Mains and generator contactors stand side by side in our transfer switch. They must never both close, even if one has welded. Design the piece that slides between their moving carriers and blocks the second one.

It runs in a 5 mm bore, 4.4 mm long, centred on the joint between the cases. A 1 mm keeper pin crosses the bore's middle. Distances are from that middle. Each carrier descends 4 mm, square to the bore, and its contacts touch after 3 mm. With both open, each carrier's upright end face is 2.7 mm out and begins 3.7 mm above the bore's axis. From there a 45° slope runs down and away, to 5.7 mm out and 0.7 mm above the axis.

Allow 42 N from a carrier (30 N estimated at 85% voltage, / 0.85²). Indoors, 5 to 40 °C, never serviced; 3,000 a year.

The piece must let either carrier down fully but never both as far as their contacts. It is a round pin with a 45° cone at each end to match the slopes, turned from brass C360, which cuts cleanly and does not rust.

At 8.4 mm long, each cone lies 1.7 mm below its slope, so the carriers can share 3.4 mm of descent. With one welded at 3 mm, the other stops after 0.4 mm. A carrier that shuts fully pushes the pin 1.5 mm aside and leaves the other 0.2 mm. At 8.6 mm that last play would be gone and the first carrier could jam.

The 4.9 mm diameter runs with 0.1 mm of play. A milled slot, 1.2 × 4.4 mm, lets the pin move 1.7 mm each way round the keeper.

Pushed out 3.5 mm, its two halves beside the slot see at most 42 × 3.5 / (2 × 1.4 mm³) = 53 MPa in bending, modest for brass.

CAD program (build123d, mm):

```python
"""Interlock pin. Shuttles between the two carriers, so that only one can go down; a keeper through its slot holds it in the bore. Drawn upright about the bore's middle: the bore runs along z, the keeper along y, and the carriers descend along x"""

from math import radians, sin
from build123d import *

SHUTTLE_D = 4.9
SHUTTLE_L = 8.4
SHUTTLE_CONE = 1.95
SHUTTLE_TRAVEL = 1.6
KEEPER_SLOT = 1.2
CUT = Mode.SUBTRACT


def disc(d, z0, z1, at=((0, 0),), draft=0, mode=Mode.ADD, plane=Plane.XY):
    """Round bosses or holes of diameter d at z0, narrowing by the draft toward z1."""
    radii = (d / 2, d / 2 - abs(z1 - z0) * sin(radians(draft)))[:: 1 if z1 > z0 else -1]
    with Locations(plane.offset((z0 + z1) / 2)), Locations(*at):
        Cone(*radii, abs(z1 - z0), mode=mode) if draft else Cylinder(d / 2, abs(z1 - z0), mode=mode)


with BuildPart() as part:
    disc(SHUTTLE_D, -SHUTTLE_L / 2, SHUTTLE_L / 2)
    chamfer(part.edges().filter_by(GeomType.CIRCLE), SHUTTLE_CONE)
    with BuildSketch(Plane.XZ):
        SlotCenterToCenter(2 * SHUTTLE_TRAVEL, KEEPER_SLOT, rotation=90)
    extrude(amount=SHUTTLE_D, both=True, mode=CUT)

result = part.part
```
